This plate is the floor of the two lower ports in a sheet-metal cage, and must go on from below after the walls are joined. Datum: x = 0 middle, y = 0 mouth, z = 0 mid-height of the cage; mm.
- Port floor at z = −12.35, from y = 0 to 48.8. Board face at z = −12.9.
- Side walls: outer faces x = ±14.375. Each has two barbs at y = 15.8 and 32.2, 1.4 wide, rising from z = −11.0 to −9.4 and standing out 0.28.
- The side walls' board pins have shoulders 2.0 wide at y = 11.7 + 8.2i (five). The walls' lower edges lie at z = −12.35, but under each barb a notch 5.0 wide goes up to z = −12.1, as room for a bend. A foot 0.8 wide stands in the middle of each notch and reaches the board.
- Middle wall, 0.25 thick at x = 0: pins at the same five y, and a tab 1.5 wide at y = 8.2 that folds toward +x under the floor.
- Each lower module presses down on it; allow 10 N.
- It must conduct to the walls.
- Quantity: 200,000 a year.

Only 0.55 lies between the port floor and the board, so the floor is 0.25 sheet, with 0.3 left under it for the folded tab. It is nickel silver, which makes contact with the walls without plating, and it comes from a progressive die.

Two clasps a side, 4.4 wide, turn up outside the walls. Each has a window 2.0 wide and 1.7 high that snaps over a barb. The barb stands out 0.28, so it catches the full 0.25 thickness of the clasp. The clasps' upper ends flare out by 25° to ride over the barbs.

The side edges are cut back 0.55 at the pins and beside the clasps, which frees the bends and clears the shoulders. An opening in each clasp's bend lets the wall's foot through to the board.

Along the middle, five slots of 0.35 × 2.2 pass the divider's pins. One slot of 0.5 × 1.7, set off toward the fold, takes its tab.

The model, in FreeCAD:

```python
"""Bottom plate."""

from math import cos, radians, sin, tan
import FreeCAD as App
import Part
from FreeCAD import Vector

T = 0.25
BEND_R = 0.25
PLAY = 0.1
CUT = 0.3
PORT_W, PORT_H, PORT_L = 14.0, 8.95, 48.8  # SFF-8432 cage
BAND = 6.8
IN_W, IN_H = PORT_W + T / 2, BAND / 2 + PORT_H  # half sizes inside
OUT_W, OUT_H = IN_W + T, IN_H + T
SHOULDER_W = 2.0
PIN_PITCH = 8.2
PIN_Y = [11.7 + i * PIN_PITCH for i in range(5)]
TAB_W = 1.5
SLOT_W = 0.5
SLOT_SHIFT = (SLOT_W - T - PLAY) / 2  # a slot is wider on the side of the fold
FLOOR_TAB_Y = 8.2
CLASP_Y = [PIN_Y[i] + PIN_PITCH / 2 for i in (0, 2)]
CLASP_W, CLASP_TOP, FLARE_L, FLARE, FOOT_W = 4.4, -8.4, 0.7, 25, 0.8
LANCE_W = 1.4
LANCE_L = 1.6
CLASP_LANCE_Z = -11.0


def slant(point, length, angle):
    return point[0] + length * cos(radians(angle)), point[1] + length * sin(radians(angle))


def block(x, y, z, width, length, height):
    """Box centred on x and y that stands on z."""
    return Part.makeBox(width, length, height, Vector(x - width / 2, y - length / 2, z))


clasp, floor, edges = OUT_W + T / 2, -IN_H - T / 2, (-OUT_W, OUT_W)

plate = Part.makeBox(2 * OUT_W, PORT_L, T, Vector(-OUT_W, 0, -OUT_H))
cuts = []
for x in edges:
    for y in PIN_Y:  # notches for the shell's pins
        cuts.append(block(x, y, -OUT_H, 2 * (T + CUT), SHOULDER_W + CUT, T))
    for y in CLASP_Y:  # reliefs beside the clasps
        cuts.append(block(x, y, -OUT_H, 2 * (T + CUT), PIN_PITCH, T))
for y in PIN_Y:  # slots for the divider's pins
    cuts.append(block(0, y, -OUT_H, T + PLAY, SHOULDER_W + 2 * PLAY, T))
# slot for its tab
cuts.append(block(SLOT_SHIFT, FLOOR_TAB_Y, -OUT_H, SLOT_W, TAB_W + 2 * PLAY, T))
for tool in cuts:
    plate = plate.cut(tool)

# the clasp's section with sharp corners, then its two bends
miter = T / 2 * tan(radians(FLARE / 2))
foot_out, foot_in = (clasp + T / 2, -OUT_H), (clasp - T / 2, -IN_H)
flare_out, flare_in = (clasp + T / 2, CLASP_TOP - miter), (clasp - T / 2, CLASP_TOP + miter)
section = [
    (0.9 * IN_W, -OUT_H),
    foot_out,
    flare_out,
    slant(flare_out, FLARE_L - miter, 90 - FLARE),
    slant(flare_in, FLARE_L + miter, 90 - FLARE),
    flare_in,
    foot_in,
    (0.9 * IN_W, -IN_H),
]
outline = Part.makePolygon([Vector(x, -CLASP_W / 2, z) for x, z in section + section[:1]])
spring = Part.Face(outline).extrude(Vector(0, CLASP_W, 0))
for (x, z), r in (
    (foot_out, BEND_R + T),
    (foot_in, BEND_R),
    (flare_out, BEND_R),
    (flare_in, BEND_R + T),
):
    corner = Vector(x, 0, z)
    edge = min(spring.Edges, key=lambda e: e.CenterOfMass.distanceToPoint(corner))
    spring = spring.makeFillet(r, [edge])
springs = [spring, spring.mirror(Vector(0, 0, 0), Vector(1, 0, 0))]

for y in CLASP_Y:
    for s in springs:
        plate = plate.fuse(s.translated(Vector(0, y, 0)))
    for x in (-clasp, clasp):  # window for the shell's lance
        plate = plate.cut(block(x, y, CLASP_LANCE_Z, 2 * T, LANCE_W + 2 * CUT, LANCE_L + PLAY))
    for x in edges:  # opening for the wall's foot
        plate = plate.cut(
            block(x, y, floor - (T + CUT), 2 * (T + CUT), FOOT_W + CUT, 2 * (T + CUT))
        )

result = plate.removeSplitter()
Part.show(result)
```
